This shaft is the inner half of an exoskeleton's telescopic thigh, and the leg also turns on its upper end. Heights are from the top face of the thigh head, a 22 mm thick block fixed round the shaft.

- Thigh head: 22 mm bore, height −22 to 0, with a 5 mm pin from side to side at −11.
- Hip bushes: 22 mm bore from 0 to 15; 16 mm bore from 24.5 to 36.5. An M6 screw and washer keep the shaft in, with 0.3 mm of end float.
- Length clamp: 22 mm bore, 32 mm long; its top can be set from −22 to −122. The user must be able to read the setting.
- Moving knee parts reach up to −189 at the shortest setting.

The hip bends the shaft fore and aft with 100 N m. Low mass matters. Indoors, 120 a year.

A round shaft with two bearing diameters is turning work. I choose 7075-T6 for strength at low mass.

It runs at 21.96 mm from −187 to 16, right through the lower bush, and only then steps to 15.96. Between the bushes' middles the moment falls from 100 N m to nothing; at the step's end 41 N m remain. The M6 thread's 5 mm tap hole reaches down to there, so stress is 41,000 / 395 = 104 MPa. A step below the bushes would see 250 MPa. A 5 mm blend eases the change.

A 14 mm bore, 130 deep from below, saves about 56 g. At the clamp the hollow section has 100,000 / 868 = 115 MPa.

At the longest setting 65 mm remain below the clamp's top, so its whole length grips. The pin hole and ten scale marks, 0.2 mm deep, lie at the sides, where fore-and-aft bending stresses the shaft least.

CAD program (FreeCAD, mm):

```python
"""Thigh slider. Its full diameter runs through the lower hip bush; by the end of the blended step, 59% of the bending has gone.
The thigh head's top face, height 0 in the brief, is at z = 292 here; z points up."""

import math
import FreeCAD as App
import Part
from FreeCAD import Vector

RUNNING = 0.04
YOKE_FLOOR = 327.5
JOURNAL_D, JOURNAL_FLOAT, JOURNAL_STEP, JOURNAL_BLEND = 16, 0.3, (308, 313), 5  # the slider steps down between its two bushes
JOURNAL_BUSH = (18, 24, 1, 12)
HEAD_Z = (270, 292)
SLIDER_D = 22
SLIDER_Z = 105
CLAMP_Z = (185, 225)
SCALE_PITCH = 10
TICK_R = 1
TICK_DEPTH = 0.2
PITCH = {2.5: 0.45, 3: 0.5, 4: 0.7, 5: 0.8, 6: 1, 8: 1.25}
TAP_DRILL = {2.5: 2.05, 3: 2.5, 4: 3.3, 5: 4.2, 6: 5, 8: 6.8}
X, Y, Z = Vector(1, 0, 0), Vector(0, 1, 0), Vector(0, 0, 1)


def drilled(mouth, way, d, depth):
    return Part.makeCylinder(d / 2, depth, mouth, way)


def tapped(mouth, way, m, depth):
    """Tapped to depth; the tap drill goes on three pitches."""
    pilot = depth + 3 * PITCH[m]
    return drilled(mouth, way, m, depth).fuse(drilled(mouth, way, TAP_DRILL[m], pilot))


THIGH_TICKS = [CLAMP_Z[1] - 50 + k * SCALE_PITCH for k in range(10)]


def ticks(d, heights):
    """A length scale: short, round-bottomed marks on the outer side, which is the neutral axis of the leg's bending."""
    return [Part.makeCylinder(TICK_R, d, Vector(d / 2 + TICK_R - TICK_DEPTH, -d / 2, z), Y) for z in heights]


JOURNAL_TOP = YOKE_FLOOR + JOURNAL_BUSH[2] + JOURNAL_FLOAT

d, journal = SLIDER_D - RUNNING, JOURNAL_D - RUNNING

# The blend is tangent to the step's cone and to the journal
lean = math.atan2((d - journal) / 2, JOURNAL_STEP[1] - JOURNAL_STEP[0])
centre = Vector(journal / 2 + JOURNAL_BLEND, 0, JOURNAL_STEP[1] + JOURNAL_BLEND * math.tan(lean / 2))
blend = [centre - Vector(math.cos(a), 0, math.sin(a)) * JOURNAL_BLEND for a in (lean, lean / 2, 0)]

lower = Part.makePolygon([
    Vector(0, 0, SLIDER_Z),
    Vector(d / 2 - 1, 0, SLIDER_Z),
    Vector(d / 2, 0, SLIDER_Z + 1),
    Vector(d / 2, 0, JOURNAL_STEP[0]),
    blend[0],
])
upper = Part.makePolygon([
    blend[2],
    Vector(journal / 2, 0, JOURNAL_TOP - 0.5),
    Vector(journal / 2 - 0.5, 0, JOURNAL_TOP),
    Vector(0, 0, JOURNAL_TOP),
    Vector(0, 0, SLIDER_Z),
])
profile = Part.Wire(lower.Edges + [Part.Arc(*blend).toShape()] + upper.Edges)
part = Part.Face(profile).revolve(Vector(0, 0, 0), Z, 360)

part = part.cut(tapped(Vector(0, 0, JOURNAL_TOP), -Z, 6, 14))
part = part.cut(drilled(Vector(0, 0, SLIDER_Z), Z, 14, 130))
part = part.cut(drilled(Vector(SLIDER_D / 2, 0, sum(HEAD_Z) / 2), -X, 5, SLIDER_D))
part = part.cut(ticks(d, THIGH_TICKS))

result = part.removeSplitter()
Part.show(result)
```
